At each end of an open 1,000 V disconnector, this part must separate the outer pole's live terminals from an earthed steel side plate, with at least 14 mm of clearance and 16 mm of creepage in a dry indoor cabinet. Two M6 tie rods, 165 mm apart in height, clamp it between the pole's insulator, which is 190 mm high and reaches 18 mm in front of and behind the rods' axes, and the side plate, which is 185 mm high and reaches 16 mm each way, whose corners are cut by 9 mm and whose 13 mm hole midway between the rods must stay open. Live nuts sit in open pockets 8.5 mm inside the insulator's side, terminal plates, which rest on the insulator up to 20 mm from its ends and run on 40 mm past them, lie 5 mm inside that side at 18 to 22 mm in front of the rods, and an earthed panel lies 29 mm behind the rods; 10,000 are needed a year.

Without a solid sheet here, the live nuts would face earthed steel across 8.5 mm of air, where 14 mm is asked. I use 3 mm phenolic laminate, which insulates and stays stiff under the rods' clamping.

The sheet is as high as the insulator, 190 mm, and covers its pockets. At the back it ends flush with the insulator, 11 mm short of the panel. At the front it stands 12 mm proud. If it were flush there too, the path from a terminal plate round its edge to the side plate would be only 5 + 3 + 2 = 10 mm. Now it is 9.4 + 3 + 14 = 26 mm, and 11.3 + 3.9 = 15 mm slantwise over the ends to the side plate's cut corners. Both are clearances, partly through open air. Creepage follows the surfaces from where a terminal plate rests on the insulator: 5 + 12 + 3 + 14 = 34 mm round the front, and at least 5 + 20 + 3 + 2.5 = 30.5 mm over the ends.

The rods pass through 6.6 mm holes, and a 13 mm hole continues the one in the side plate. The corners are cut by 5 mm and rounded. Outline and holes are routed and drilled, because a laser would char the edge, and a charred edge can track.

The part in FreeCAD (millimetres):

```python
"""Barrier, lying flat: x runs along its height, y towards the back, z through its thickness; the origin is midway between the rods."""

import FreeCAD as App
import Part
from FreeCAD import Vector

CLEAR = {5: 5.5, 6: 6.6, 8: 9, 10: 11}  # clearance holes, ISO 273
CORNER = 2
ROD_PITCH = 165
INS_L = 190
INS_D = 36
BARRIER_W, BARRIER_T, BARRIER_CUT = 48, 3, 5
SIDE_HOLE = 13


def mirrored(*half):
    return [*half, *[(-x, y) for x, y in reversed(half)]]


def octagon(length, y0, y1, cut):
    return mirrored((length / 2 - cut, y0), (length / 2, y0 + cut), (length / 2, y1 - cut), (length / 2 - cut, y1))


BARRIER = octagon(INS_L, INS_D / 2 - BARRIER_W, INS_D / 2, BARRIER_CUT)
RODS = [(ROD_PITCH / 2, 0), (-ROD_PITCH / 2, 0)]


def rounded(points, thickness, radius=CORNER):
    outline = Part.makePolygon([Vector(x, y, 0) for x, y in [*points, points[0]]])
    plate = Part.Face(outline).extrude(Vector(0, 0, thickness))
    corners = [e for e in plate.Edges if abs(e.CenterOfMass.z - thickness / 2) < 1e-6]
    return plate.makeFillet(radius, corners)


def hole(x, y, radius):
    return Part.makeCylinder(radius, BARRIER_T + 2, Vector(x, y, -1))


barrier = rounded(BARRIER, BARRIER_T)
barrier = barrier.cut(hole(0, 0, SIDE_HOLE / 2))
for x, y in RODS:
    barrier = barrier.cut(hole(x, y, CLEAR[6] / 2))

result = barrier
Part.show(result)
```
